Cover for the elbow motor of a welding robot.

- Datum: the motor's axis, x forward, z up. Depth counts from the elbow casting's side face, where the cover's rim ends.
- Inside: a drum of 76 mm radius to depth 36, then an 80 mm square motor that ends at depth 168. The drum reaches x = 76: it leaves through the front between z = -60 and 60, and ends inside the next cover.
- A casting web, 23 mm deep, leaves through the top from x = -17 forward and through the front above z = 0. Two motor leads come in from above at depth 45 to 55.
- A bar inside has two M5 threads at x = 36, depths 22 and 100, facing down. Its underside starts at z = -95 and rises 1° with depth.
- Room: x up to 53, where another cover begins, and z up to 84, under a shelf.
- Spatter, a warm motor, a leaning hand. 3,000 a year.

A rounded hood over drum and motor is a natural moulding, and 3,000 a year carry the mould. PC-ABS of class V0 does not keep burning when spatter lands on it.

The hood is 176 mm deep with 3 mm walls, which leaves 5 mm behind the motor. Its walls lean 1° to leave the mould, matching the bar. The outer corners are rounded generously and cut by sloping flats. The top stands at z = 80 by the rim, 4 mm under the shelf.

One slanted notch lets web, leads and the drum's front through. It also takes away the wall over the drum's top, so the nearest wall is the rear one, 2.7 mm clear of the drum. Its edges lean 3.5°, so that core and cavity can shut on each other there without a slide. Inside corners along the front wall have a 1.5 mm radius against cracks. The two 5.5 mm screw holes lie across the mould's opening, so they are drilled afterwards.

The part in CadQuery (millimetres):

```python
"""Cover of the elbow (J3) motor. The motor's axis is the y axis; depth is y + 45, so the casting's side face lies at y = -45."""

import cadquery as cq

CLEARANCE = {5: 5.5}  # ISO 273, medium

SHELL_WALL, SHELL_DRAFT, NOTCH_DRAFT = 3, 1, 3.5
SHELL_COVE = SHELL_WALL / 2  # in inside corners
CHEEK = (-55, -45)
CAP_REAR, CAP_FRONT, CAP_UNDER, CAP_TOP, CAP_LEFT, CAP_R = -94, 50, -98, 80, 131, 40  # the J3 motor's cover
STAY_X = 36
STAY_AT = cq.Location((STAY_X, CHEEK[1], CAP_UNDER + SHELL_WALL), (1, 0, 0), SHELL_DRAFT)  # along the cover's drafted wall


def beyond(origin, normal):
    """A block that covers everything on the far side of a plane."""
    return cq.Workplane(cq.Plane(origin=origin, normal=normal)).rect(1000, 1000).extrude(500)


def bevel_off(normal, through, radius):
    """What to cut off the heart of a rounded shell so that its skin passes through a point."""
    normal = cq.Vector(*normal).normalized()
    return beyond(cq.Vector(*through) - normal * radius, normal)


def j3_cover_body(wall):
    z0, z1 = CAP_UNDER + CAP_R, CAP_TOP - CAP_R
    x0, x1 = CAP_REAR + CAP_R, 120
    heart = (
        cq.Workplane("ZX", origin=(0, CHEEK[1], 0))
        .moveTo((z0 + z1) / 2, (x0 + x1) / 2)
        .rect(z1 - z0, x1 - x0)
        .extrude(CAP_LEFT - CAP_R - CHEEK[1], taper=SHELL_DRAFT)
        .cut(bevel_off((-1, 0.09, 0.26), (-82, CHEEK[1], 22), CAP_R))
        .cut(bevel_off((0, 0.8, -1), (0, 82, CAP_UNDER + 2), CAP_R))
        .cut(bevel_off((-1, 0.7, -0.3), (-84, 74, -50), CAP_R))
        .solids()
    )
    return (
        heart.shell(CAP_R - wall)
        .union(heart)
        .cut(beyond((0, CHEEK[1] - wall, 0), (0, -1, 0)))
        .cut(beyond((CAP_FRONT - wall, CHEEK[1], 0), (1, 0.02, 0)))
        .faces(">X")
        .edges("not <Y")
        .fillet(SHELL_COVE + SHELL_WALL - wall)
    )


def j3_cover_notches():
    """Where the elbow's web, the drum's front and the J3 leads pass."""
    return (
        cq.Workplane("ZX", origin=(0, -60, 0))
        .polyline([(100, 70), (-76, 70), (-76, 40), (50, -22), (100, -34)])
        .close()
        .extrude(84, taper=NOTCH_DRAFT)
        .faces(">Y")
        .edges()
        .fillet(SHELL_COVE)
    )


screw_holes = (
    cq.Workplane(cq.Plane(STAY_AT * cq.Location((0, 0, -SHELL_WALL - 1))))
    .pushPoints([(0, 22), (0, 100)])
    .circle(CLEARANCE[5] / 2)
    .extrude(SHELL_WALL + 2)
)

result = (
    j3_cover_body(0)
    .cut(j3_cover_body(SHELL_WALL))
    .cut(j3_cover_notches())
    .cut(screw_holes)
)
```
